We need a tie that holds the two jaw pivots of a hand crimping tool together. One sits on each face of the jaws, so 6,000 a year.

Take the datum midway between the pivots, on the face next to the jaws. The pivot pins are 11.97 mm in diameter, at x = ±23.25 mm, square to that face. They must run with no more than a few hundredths of play. On each pin a retaining ring 18.1 mm across bears on the outer side, 5 mm from the datum face, and needs a flat, square seat.

A crimp pulls the pivots apart with 22.5 kN, shared equally by the two ties. The copper ring being crimped is up to 31.5 mm across, centred 46 mm above the datum; stay clear of it. Sites are damp and dusty, and the tool gets dropped.

Each tie carries 22.5 / 2 = 11.25 kN in tension. I forge it in 42CrMo4 and harden it, as 6,000 a year pays for the dies.

The blank is 76 × 33 × 6 mm. A spot face 23.5 mm across and 1 mm deep gives each retaining ring a machined seat at the required 5 mm. Through the hole about 108 mm² is left, so the mean stress is about 104 MPa. Beyond each hole 8.75 mm of metal remains at the end, on the side next to the jaws.

The 12 mm holes are ground and leave 0.03 mm on the pins. Both are ground in one set-up after hardening, which holds their spacing. The side next to the jaws is flat and ground. Bare 42CrMo4 rusts on damp sites, so the tie is phosphated before the holes are ground, and oiled after. The rim has 7° of draft to leave the die, and a 2 mm radius on the outer edge. The upper edge is hollowed by 3.5 mm, and its top stays 13 mm or more below the copper ring.

The part in CadQuery (millimetres):

```python
"""Strap."""

import math

import cadquery as cq

PIVOT_X, PIVOT_D = 23.25, 12
STRAP_L, STRAP_W = 76, 33
STRAP_T = 6
SCALLOP_R, SCALLOP_DEPTH = 42, 3.5
SPOT_D, SPOT_DEPTH = 23.5, 1
DRAFT, STRAP_EDGE_R = 7, 2
CORNER_R, SCALLOP_CORNER_R = 4, 20


def strap_outline():
    end_r, half_w = STRAP_L / 2, STRAP_W / 2

    # corners between the round ends and the long sides
    corner_y = half_w - CORNER_R
    corner_x = math.sqrt((end_r - CORNER_R) ** 2 - corner_y**2)
    k = end_r / (end_r - CORNER_R)
    end_x, end_y = k * corner_x, k * corner_y

    # corners between the scallop and the upper side
    scallop_y = half_w - SCALLOP_DEPTH + SCALLOP_R
    reach = SCALLOP_R + SCALLOP_CORNER_R
    drop = scallop_y - (half_w - SCALLOP_CORNER_R)
    lip_x = math.sqrt(reach**2 - drop**2)
    scallop_end_x = lip_x * SCALLOP_R / reach
    scallop_end_y = scallop_y - drop * SCALLOP_R / reach

    return (
        cq.Workplane("XY")
        .moveTo(-corner_x, -half_w)
        .lineTo(corner_x, -half_w)
        .tangentArcPoint((end_x, -end_y), relative=False)
        .tangentArcPoint((end_x, end_y), relative=False)
        .tangentArcPoint((corner_x, half_w), relative=False)
        .lineTo(lip_x, half_w)
        .tangentArcPoint((scallop_end_x, scallop_end_y), relative=False)
        .tangentArcPoint((-scallop_end_x, scallop_end_y), relative=False)
        .tangentArcPoint((-lip_x, half_w), relative=False)
        .lineTo(-corner_x, half_w)
        .tangentArcPoint((-end_x, end_y), relative=False)
        .tangentArcPoint((-end_x, -end_y), relative=False)
        .tangentArcPoint((-corner_x, -half_w), relative=False)
        .close()
    )


def strap_body():
    return (
        strap_outline()
        .extrude(STRAP_T, taper=DRAFT)
        .faces(">Z")
        .edges()
        .fillet(STRAP_EDGE_R)
    )


result = (
    strap_body()
    .faces(">Z")
    .workplane(origin=(0, 0, 0))
    .pushPoints([(-PIVOT_X, 0), (PIVOT_X, 0)])
    .cboreHole(PIVOT_D, SPOT_D, SPOT_DEPTH)
)
```
